Three planets of a gearbox's last stage turn the output shaft through this piece. Taking its shaft-side face as datum, the shaft's 10 mm collar rests on that face and its hardened knurl, 7.01 mm at the body and 7.25 mm over the crests, reaches 4.8 mm in; three hardened rollers, 4 mm in diameter and 10 mm long, start at the same face on a radius of 7.25 mm, 120 degrees apart, and carry planets that begin at 5.1 mm and are centred at 7.5 mm, all inside a ring gear of 22.3 mm tip diameter. At stall it passes 7 N m, in grease, and the yearly need is 50,000.

Each roller is a cantilever loaded with 7 / (3 × 0.00725) = 322 N, so the grip on it settles the thickness. At 5 mm the piece holds half the roller. The load acts 5 mm from the middle of the seat, and the peak seat pressure is 322 / 20 + 6 × 1,610 / 100 = 113 MPa, low for this steel.

I turn it from 42CrMo4 bar bought at 30 HRC. That is strong enough as delivered, so the holes need no correction after hardening, and it still lets the harder knurl cut into the 7 mm bore. The roller holes are reamed in a jig on that bore, at most 0.015 mm tight, so the seats stay elastic.

A diameter of 21.6 mm clears the ring's teeth and leaves 1.55 mm outside each hole. The bore is chamfered 0.3 mm where the shaft enters.

CAD program (CadQuery, mm):

```python
"""Output carrier."""

import cadquery as cq

EDGE = 0.3  # broken edges
FIRM = 0.015
MODULE = 0.5
PLANET_TEETH = 17
RING_TEETH = 46
PLANETS, ORBIT_R = 3, MODULE * (RING_TEETH - PLANET_TEETH) / 2
CARRIER_D = 21.6
PIN_D = 4
CARRIER_T = 5
CARRIER_BORE = 7
PIN_HOLE = PIN_D - FIRM


carrier = (
    cq.Workplane("XY")
    .circle(CARRIER_D / 2)
    .circle(CARRIER_BORE / 2)
    .extrude(CARRIER_T)
    .faces("<Z")
    .edges(cq.selectors.RadiusNthSelector(0))
    .chamfer(EDGE)
    .faces(">Z")
    .workplane(origin=(0, 0, 0))
    .polarArray(ORBIT_R, 0, 360, PLANETS)
    .hole(PIN_HOLE)
)

result = carrier
```
